Two of these double gears go into each toy robot, 200,000 a year, one in each foot's gearbox. The gear turns freely on a fixed 1.5 mm steel pin at about 360 rpm. Teeth are module 0.5 and 20°. From the gearbox's middle plane, its 32-tooth wheel meets a 9-tooth pinion, shifted out by 0.3 module, that covers x 2.1 to 4.8 at 10.25 mm from the pin; its 10-tooth pinion drives a 32-tooth gear, shifted in by 0.3, that covers x -0.6 to 2.1 at 10.5 mm. That gear's shaft has a 3.8 mm collar from x 2.1 to 3.1, which the wheel must clear. The bearing faces stand at x -2.1 and x 5.6, the latter a ring round a pocket 3.8 mm wide and 0.8 mm deep. When the motor stalls, the pinion's teeth carry 7.5 N.

The small pinion is the weak end. At 7.5 N over 2.7 mm of contact, and a form factor of only 0.2, its roots see about 28 MPa, which acetal takes for the short time of a stall. Shifting its teeth out by 0.3 module thickens them; the wheel is shifted in to match its own mate.

The wheel is 2 mm wide, from x 2.5 to 4.5, and 16.7 mm across. Its tips pass the neighbouring collar with 0.25 mm to spare.

Both gears are one moulding, so no joint has to carry torque between them. The wheel lies in one half of the tool and the pinion in the other. The bore is 0.12 mm over the pin, and leaves about 1.2 mm under the pinion's teeth.

Hubs run from x -2 to 5.5, which leaves 0.2 mm of end play. The gate sits on the end of the larger hub, where its stub turns in the pocket and the 5 mm hub bears on the ring.

CAD program (CadQuery, mm):

```python
"""Middle gear, drawn with its axis along z: z here is the gearbox's x, and z = 0 its middle plane."""

import math
import cadquery as cq

MODULE, BACKLASH, PINION_SHIFT = 0.5, 0.1, 0.3
MIDDLE_TEETH = 32
MIDDLE_PINION_TEETH = 10
GEAR_PIN_D = 1.5
GEAR_ROOM = 6.3
MIDDLE_HUB_X = -2
GEAR_BORE = GEAR_PIN_D + 0.12
HUB_D = 3.4
GATE_POCKET = 0.8
THRUST_D = 5

PRESSURE_ANGLE = math.radians(20)
AXLE_GEAR_X = (-0.6, 2.1)
MIDDLE_GEAR_X = (2.5, 4.5)
MIDDLE_ENDS = (MIDDLE_HUB_X, GEAR_ROOM - GATE_POCKET)


def rod(*steps):
    """A round solid through steps (station, diameter)."""
    points = [(0, steps[0][0]), *((d / 2, h) for h, d in steps), (0, steps[-1][0])]
    return cq.Workplane("XZ").polyline(points).close().revolve(360, (0, 0, 0), (0, 1, 0))


def half_tooth(teeth, shift, r):
    """Half the angle that an involute tooth takes at radius r."""
    pitch_r = MODULE * teeth / 2
    angle = math.acos(min(pitch_r * math.cos(PRESSURE_ANGLE) / r, 1))
    thickness = MODULE * (math.pi / 2 + 2 * shift * math.tan(PRESSURE_ANGLE)) - BACKLASH / 2
    return thickness / (2 * pitch_r) + math.tan(PRESSURE_ANGLE) - PRESSURE_ANGLE - math.tan(angle) + angle


def spur(teeth, z0, z1):
    """Involute teeth, the first on +x; pinions are shifted out by as much as their wheels are shifted in."""
    shift, pitch_r = PINION_SHIFT * (1 if teeth < 17 else -1), MODULE * teeth / 2
    root, tip = pitch_r + MODULE * (shift - 1.25), pitch_r + MODULE * (shift + (0.85 if teeth < 17 else 1))
    foot = max(root, pitch_r * math.cos(PRESSURE_ANGLE))
    flank = [(r, half_tooth(teeth, shift, r)) for r in (foot, (foot + tip) / 2, tip)]
    step = 2 * math.pi / teeth

    def at(r, a):
        return (r * math.cos(a), r * math.sin(a))

    profile = cq.Workplane("XY", origin=(0, 0, z0)).moveTo(*at(foot, -flank[0][1]))
    for k in range(teeth):
        turn = k * step
        rising = [at(r, turn - a) for r, a in flank]
        falling = [at(r, turn + a) for r, a in reversed(flank)]
        profile = (
            profile.threePointArc(rising[1], rising[2])
            .lineTo(*falling[0])
            .threePointArc(falling[1], falling[2])
            .threePointArc(at(root, turn + step / 2), at(foot, turn + step - flank[0][1]))
        )
    return profile.close().extrude(z1 - z0)


def make_middle_gear():
    hub = rod(
        (MIDDLE_ENDS[0], HUB_D),
        (MIDDLE_GEAR_X[0], HUB_D + 0.2),
        (MIDDLE_GEAR_X[0] + 1, THRUST_D + 0.1),
        (MIDDLE_ENDS[1], THRUST_D),
    )
    return (
        spur(MIDDLE_TEETH, *MIDDLE_GEAR_X)
        .union(spur(MIDDLE_PINION_TEETH, AXLE_GEAR_X[0] - 0.3, MIDDLE_GEAR_X[0]))
        .union(hub)
        .cut(cq.Workplane("XY").circle(GEAR_BORE / 2).extrude(10, both=True))
    )


result = make_middle_gear()
```
